When our charger is idle, its CCS1 plug parks in a dummy inlet on the wall, which only has to hold the plug and let its latch click in.

Datum: the axis of the plug's round shell where it meets the mounting plate, y up, z out. The plug's nose is 33.5 mm long and its shoulder should stop at z 38. It is 43.8 mm round, with a lobe 55 x 28 mm centred at y -40.5 and a 2 mm web between them.

Its latch hook, 12 mm wide, catches at z 21; its tip is at z 13, its lower edge at y 26.5, its arm at y 30, and it lifts 4.3 mm.

The plate has M4 threads at (±32, 14) and (±24, -68), between cheeks 100 mm apart. The mouth points 45° down, outdoors, -25 to 40 °C. Drivers pull with 60 N. 3,000 a year.

The socket copies the plug's outline as a cup on a 78 x 105 mm flange, moulded in glass-filled nylon, which stands knocks and the latch's rubbing. Around shell and lobe it is 0.4 mm larger at the floor and 0.8 mm at the mouth, so the plug finds its way in. The floor lies 1.5 mm beyond the nose's tip. Rain runs out of its mouth.

The hook drops behind a ledge at z = 21. The ledge rises to y = 29.5, so it holds 3 mm of hook and still lets go at a 4.3 mm lift. Three sloping ribs in front lift the hook as the plug goes in and brace the ledge, with no thick lump to sink.

Without the ribs, the 2.5 mm ledge would see 60 × 2.7 / (12 × 2.5² / 6) = 13 MPa.

A notch in the flange lets a finger of the mould form the ledge from behind, without a slide.

The model, in build123d:

```python
"""CCS socket. A dummy inlet; the plug's hook rides up three ribs and drops behind the ledge that they brace."""

import math
from build123d import *

CLEAR = {3: 3.4, 4: 4.5, 5: 5.5, 6: 6.6, 8: 9}
SOCKET_FLANGE, SOCKET_WALL, SOCKET_R = 4, 3, 1.2
CCS_SOCKET_L = 38
SOCKET_PLAY = 0.2
CCS_HOOK = 17
CCS_SOCKET_HOLES = [(-32, 14), (32, 14), (-24, -68), (24, -68)]
DRAFT = 1
J1772_OUT = 43.8
CCS_DC_DROP, CCS_DC_PITCH, CCS_LOBE = 40.5, 27, 28


def pegs(d, start, end, places=((0, 0),), plane=Plane.XY, mode=Mode.ADD):
    """Cylinders square to a plane, from one height over it to another."""
    with Locations(*[plane.location * Pos(x, y, (start + end) / 2) for x, y in places]):
        Cylinder(d / 2, abs(end - start), mode=mode)


def holes(d, start, end, places=((0, 0),), plane=Plane.XY):
    pegs(d, start, end, places, plane, Mode.SUBTRACT)


def figure(points, plane=Plane.XY):
    """A closed outline; a third number rounds its corner."""
    with BuildSketch(plane) as outline:
        corners = [p[:2] for p in points]
        area = sum(a[0] * b[1] - b[0] * a[1] for a, b in zip(corners, corners[1:] + corners[:1]))
        Polygon(*(corners if area > 0 else corners[::-1]), align=None)
        for radius in sorted({p[2] for p in points if len(p) == 3}):
            fillet([min(outline.vertices(), key=lambda v: math.dist((v.X, v.Y), p[:2])) for p in points if p[2:] == (radius,)], radius)
    return outline.sketch


def level(piece, z):
    """The flat faces at that height."""
    return piece.faces().filter_by(Plane.XY).filter_by_position(Axis.Z, z - 0.01, z + 0.01)


def roots(piece, z, radius):
    """Blends whatever stands on those faces into them."""
    fillet([edge for face in level(piece, z) for edge in face.inner_wires().edges()], radius)


def ccs_outline(grow, z, neck=30, radius=2):
    """The round J1772 shell and the DC lobe below it, larger all round by grow."""
    with BuildSketch(Plane.XY.offset(z)) as outline:
        Circle(J1772_OUT / 2 + grow)
        with Locations((0, -CCS_DC_DROP)):
            SlotCenterToCenter(CCS_DC_PITCH, CCS_LOBE + 2 * grow)
            Rectangle(neck + 2 * grow, CCS_DC_DROP, align=(Align.CENTER, Align.MIN))
        fillet([corner for corner in outline.vertices() if math.isclose(abs(corner.X), neck / 2 + grow)], radius)
    return outline.sketch


top, ledge, tube = CCS_SOCKET_L - SOCKET_PLAY, CCS_SOCKET_L - CCS_HOOK, J1772_OUT / 2 + SOCKET_WALL
with BuildPart() as catch:
    extrude(figure([(tube - 1, 0), (tube + 0.9, 0), (tube + 1.2, ledge), (29.5, ledge), (29.4, ledge + 2.5), (tube - 1, ledge + 14)], Plane.YZ), 7, both=True)
    teeth = [p for x in (2.4, -2.4) for p in ((x + 1.5, top), (x + 1.2, ledge + 2.5), (x - 1.2, ledge + 2.5), (x - 1.5, top))]
    extrude(figure([(-6.4, 0), (6.4, 0), (5.7, top), *teeth, (-5.7, top)], Plane.XZ), -32, mode=Mode.INTERSECT)
with BuildPart() as socket:
    extrude(figure([(-39, 31, 6), (-39, -74, 12), (39, -74, 12), (39, 31, 6)]), SOCKET_FLANGE, taper=DRAFT)
    loft([ccs_outline(SOCKET_WALL + 0.7, SOCKET_FLANGE), ccs_outline(SOCKET_WALL + 0.2, top)], ruled=True)
    roots(socket, SOCKET_FLANGE, SOCKET_R)
    extrude(figure([(7, 32), (7, tube + 0.85), (-7, tube + 0.85), (-7, 32)]), SOCKET_FLANGE + SOCKET_R, taper=-DRAFT, mode=Mode.SUBTRACT)
    add(catch.part)
    loft([ccs_outline(0.4, SOCKET_WALL, radius=4), ccs_outline(0.8, top, radius=4)], ruled=True, mode=Mode.SUBTRACT)
    fillet(level(socket, SOCKET_WALL).edges(), SOCKET_R)
    holes(CLEAR[4], 0, SOCKET_FLANGE, CCS_SOCKET_HOLES)

result = socket.part
```
